Design the block that carries one end of an upper feed roll. Air cylinders press the roll onto the strip, and lift it by up to 9 mm at every press stroke, 45 times a minute.

Datum is the roll's axis with the rolls shut, and the outer face of the side plate. The block slides in a window of this plate, which is 25 mm thick. The window is 98.1 mm wide, with corner radii of 5 mm, and reaches from 50 mm below the axis to 136 mm above it. The rolls must meet before the block touches the bottom.

A 6207 bearing (35 x 72 x 17 mm) sits flush with the outer face. The roll's 44 mm collar passes through behind it. Outside, a cap wider than the window is held by four M6 screws on a 60 mm square; it must slide on the plate without being clamped to it. On top, 60 mm above the axis, lies a 25 mm bar with two M8 x 40 screws, 60 mm apart and in the middle of the plate's thickness.

Each block passes 3.85 kN. The air is oily and dusty. Make 240 a year.

Bearing housing and slide are one piece here, milled all over from C45 flat bar. The block rubs in its window at every stroke, and C45 wears less than plain mild steel.

It is 98 mm wide, which leaves 0.05 mm on each side of the window, and 104 mm high for good guidance. The underside lies 44 mm below the axis, so 6 mm remain under it when the rolls meet. That also keeps its square corners out of the window's 5 mm radii.

The thickness is 25.1 mm, flush inside and 0.1 mm proud outside. The cap therefore tightens against the block and still slides on the plate.

The seat is bored to 71.98 mm for a press fit, 17.1 mm deep. Behind it a 62 mm hole leaves a 5 mm lip for the outer ring and clears the 44 mm collar. The load presses on the seat with 3,850 / (72 x 17) = 3.1 MPa.

The M8 threads on top are 20 mm deep and the screws engage 15 mm. Those for the cap are 18 mm deep.

The model, in FreeCAD:

```python
"""Slide block."""

import FreeCAD as App
import Part
from FreeCAD import Vector

PRESS = 0.02
BEARINGS = {"6207": (35, 72, 17)}
HOUSING = {number: d - PRESS for number, (_, d, _) in BEARINGS.items()}  # seats M7
FEED_D = 96
FRAME_T = 25
BLOCK_W = 98
BLOCK_TOP = 108
CAP_SQUARE = 60


def corners(w):
    """The corners of a square: a hole pattern."""
    return [(i * w / 2, j * w / 2) for i, j in ((-1, -1), (1, -1), (1, 1), (-1, 1))]


BLOCK_SCREWS = (-30, 30)

block = Part.makeBox(BLOCK_W, BLOCK_TOP - 4, FRAME_T + 0.1,
                     Vector(-BLOCK_W / 2, 4 - FEED_D / 2, -FRAME_T))

seat_depth = BEARINGS["6207"][2]
drills = [
    Part.makeCylinder(HOUSING["6207"] / 2, seat_depth + 1, Vector(0, 0, -seat_depth)),  # housing seat 6207
    Part.makeCylinder(62 / 2, FRAME_T, Vector(0, 0, -FRAME_T)),
]
for x, y in corners(CAP_SQUARE):
    drills.append(Part.makeCylinder(6 / 2, 19, Vector(x, y, -18)))

screw_end = BLOCK_TOP - FEED_D / 2 - 20
for x in BLOCK_SCREWS:
    drills.append(Part.makeCylinder(8 / 2, BLOCK_TOP - screw_end,
                                    Vector(x, screw_end, -FRAME_T / 2), Vector(0, 1, 0)))

result = block
for drill in drills:
    result = result.cut(drill)
result = result.removeSplitter()
Part.show(result)
```
